This is the leg of a toy robot that walks on two straight bars. A crank pin carries it round a circle of 7 mm radius while a fixed cross rod higher up guides it, so the foot steps.

Heights are from the crank pin's axis.

- Pin: 2.8 mm, steel, running dry. The leg has 6.2 mm between crank and collar and needs side play.
- Guide: a plastic sleeve, 5 mm across, on the fixed rod. Its centre moves between 49.5 and 63.5 mm above the pin while the leg tilts up to 8 degrees either way.
- Floor: the sole is 48.5 mm below the pin.
- Nothing may reach more than 90 mm above the pin.
- Load: children lift the robot by a foot, 5 N sideways at the sole. Walking load is under 1 N.
- Pupils hang other parts on it with 2 mm rods, on a 5 mm pitch.
- 100,000 a year.

Sideways bending from a child's hand sizes the bar. I give it a cross section, a rib 4 x 5.6 mm with a fin 7.4 x 2.2 mm, and mould it in ABS with the parting in the plane of the fins. All holes then draw straight out of the mould.

The weakest place is the first rod hole, 5 mm below the pin: 5 N x 43.5 mm over 9.5 mm³ is 23 MPa, a little over half of what ABS bears. A small hub surrounds the 3.0 mm pin hole. At 5.6 mm thick, the leg has 0.6 mm of side play.

The guide slot is 5.3 mm wide, 0.3 mm more than the sleeve. Its upper end lies at 67.15 mm, 1.15 mm beyond the sleeve's highest point; a slot that ended below 66 mm would jam the crank. It runs down to 17.5 mm, further than the motion needs, between rails with eleven cross ribs. The leg is 125 mm long, with rounded corners at the sole.

CAD program (build123d, mm):

```python
"""Leg. A bar of cross section along y, with the crank pin's hole at the origin and a ribbed slot above it."""

from build123d import *

GRID = 5
RUNNING_BORE = 2.2
LEAD_IN = 0.3
DRAFT = 1
JOURNAL_BORE = 3
LEG_T, LEG_RIB, LEG_FIN_W, LEG_FIN_T = 5.6, 4, 7.4, 2.2
LEG_FOOT, LEG_TOP, SOLE_R = -48.5, 76.5, 1.2  # from the crank pin
KNOB_D, KNOB_HOLE, KNOB_IN, END_HOLE_IN = 8.4, 4.2, 12, 3.5
LEG_HOLES = [y for y in range(-30, 15, GRID) if y]
LEG_HUB_D = 5.6  # round the crank pin, behind its collar
SLOT_W, SLOT_FROM = 5.3, 17.5
SLOT_TO = LEG_TOP - KNOB_IN + SLOT_W / 2  # runs on into the upper eye with no web between, so that the sleeve stays 1 short of its end
RAIL_W, RAIL_FROM, RAIL_FIN_W, RAIL_FIN_TO = 7.6, 15.5, 10.6, 60.5
RUNG_COUNT, RUNG_PITCH, RUNG_FROM, RUNG_T, RUNG_D, RUNG_ROUND = 11, 3.8, 19.5, 1.2, 11, 0.45


def slab(outline, thickness, edge):
    """An outline grown to both sides of the mould's parting, with draft and rounded outer edges."""
    with BuildPart() as solid:
        extrude(outline, thickness / 2, taper=DRAFT)
        fillet(solid.faces().sort_by(Axis.Z)[-1].edges(), edge)
        mirror(about=Plane.XY)
    return solid.part


def rounded(width, y0, y1, radius, x=0):
    """A rectangle with round corners, from y0 to y1."""
    with BuildSketch() as outline:
        with Locations((x, (y0 + y1) / 2)):
            RectangleRounded(width, y1 - y0, radius)
    return outline.sketch


def level(outline, z):
    return Plane.XY.offset(z) * outline


knobs = (LEG_FOOT + KNOB_IN, LEG_TOP - KNOB_IN)
with BuildPart() as rung:
    Cylinder(RUNG_D / 2, RUNG_T, rotation=(90, 0, 0))
    fillet(rung.edges().filter_by(GeomType.CIRCLE), RUNG_ROUND)
    Box(2 * RUNG_D, RUNG_D, LEG_T - 0.2, mode=Mode.INTERSECT)
with BuildSketch() as hub:
    Circle(LEG_HUB_D / 2)
with BuildPart() as leg:
    add(slab(rounded(LEG_RIB, LEG_FOOT + 0.2, LEG_TOP - 0.2, 1), LEG_T, 0.5))
    add(slab(rounded(LEG_FIN_W, LEG_FOOT, LEG_TOP, SOLE_R), LEG_FIN_T, 0.5))
    add(slab(rounded(RAIL_W, RAIL_FROM, knobs[1], 2), LEG_T, 0.4))
    add(slab(rounded(RAIL_FIN_W, RAIL_FROM + 1, RAIL_FIN_TO, 2.5), LEG_FIN_T, 0.5))
    for y in knobs:
        with BuildSketch(mode=Mode.PRIVATE) as knob:
            with Locations((0, y)):
                Circle(KNOB_D / 2)
        add(slab(knob.sketch, LEG_T, 0.8))
    add(slab(hub.sketch, LEG_T, 0.4))
    with Locations((0, RUNG_FROM + (RUNG_COUNT - 1) * RUNG_PITCH / 2)), GridLocations(0, RUNG_PITCH, 1, RUNG_COUNT):
        add(rung.part)
    with BuildPart(mode=Mode.SUBTRACT):  # the pin's hole and the slot, with a lead-in on either face
        with BuildSketch() as bearings:
            Circle(JOURNAL_BORE / 2)
            with Locations((0, (SLOT_FROM + SLOT_TO) / 2)):
                SlotOverall(SLOT_TO - SLOT_FROM, SLOT_W, rotation=90)
        extrude(amount=LEG_T / 2)
        extrude(level(bearings.sketch, LEG_T / 2 - LEAD_IN), 2 * LEAD_IN, taper=-45)
        mirror(about=Plane.XY)
    with BuildSketch():
        with Locations((0, knobs[0])):
            Circle(KNOB_HOLE / 2)
        with Locations(*[(0, y) for y in (LEG_FOOT + END_HOLE_IN, *LEG_HOLES, LEG_TOP - END_HOLE_IN)]):
            Circle(RUNNING_BORE / 2)
    extrude(amount=LEG_T / 2, both=True, mode=Mode.SUBTRACT)

result = leg.part
```
